If a camera clamp is loosened, its plate can slide out sideways. A small sprung pin at each end of the plate prevents that until someone presses it flush with a finger. Two per clamp, 800 a year.

Measure from the clamp's mounting face, which closes the pin's pocket. The pocket is Ø7 and 6.3 deep. Then comes a floor 1.2 thick with a Ø5 hole; the plate slides on the far side of it, at 7.5. The pin must stand 2 proud there, and go fully under when pressed.

The spring stands on the mounting face. It is Ø4 outside and Ø3.4 inside, and 5.3 long with the pin out. The pin should keep it upright and must not crush it solid.

A sliding 2 kg camera may strike the pin with about 100 N. Fingers touch it daily.

Eight hundred small round pieces, handled often, are bar-turned in 303 stainless, which cuts freely and needs no coating.

The stem is Ø4.9 in the Ø5 hole and ends at 9.5 mm, 2 mm proud, with a 0.5 mm chamfer for the finger. A blow of 100 N shears it at 100 / 18.9 ≈ 5 MPa and presses on the 1.2 mm floor with 17 MPa, so the size is ample.

A Ø6.9 head, 1 mm thick, stops under the floor and keeps the pin in. The spring pushes on its back. A Ø3 tail inside the coil keeps the spring upright and also sets the travel: it meets the mounting face after 2.2 mm. The tip is then 0.2 mm under the plate's path, and the spring still has 3.1 mm of length.

The part in CadQuery (millimetres):

```python
"""Safety pin."""

import cadquery as cq

LEAD_IN = 0.5
SLOT_FLOOR = 7.5
PIN_D, PIN_TAIL_D, PIN_HEAD_D, PIN_HEAD_T, PIN_SEAT, PIN_PROUD, PIN_TRAVEL, PIN_PLAY = 5, 3, 7, 1, 6.3, 2, 2.2, 0.1
PIN_SPRING_ROOM = PIN_SEAT - PIN_HEAD_T


def safety_pin_profile():
    """Its tail guides the spring, and stops on the mounting face, z = 0."""
    tail, stem, head, tip = PIN_TAIL_D / 2, (PIN_D - PIN_PLAY) / 2, (PIN_HEAD_D - PIN_PLAY) / 2, SLOT_FLOOR + PIN_PROUD
    return [(0, PIN_TRAVEL), (tail, PIN_TRAVEL), (tail, PIN_SPRING_ROOM), (head, PIN_SPRING_ROOM), (head, PIN_SEAT), (stem, PIN_SEAT), (stem, tip), (0, tip)]


pin = (
    cq.Workplane("XZ")
    .polyline(safety_pin_profile())
    .close()
    .revolve(360, (0, 0, 0), (0, 1, 0))
    .faces("<Z").edges().chamfer(0.2)
    .faces(">Z").edges().chamfer(LEAD_IN)
)

result = pin
```
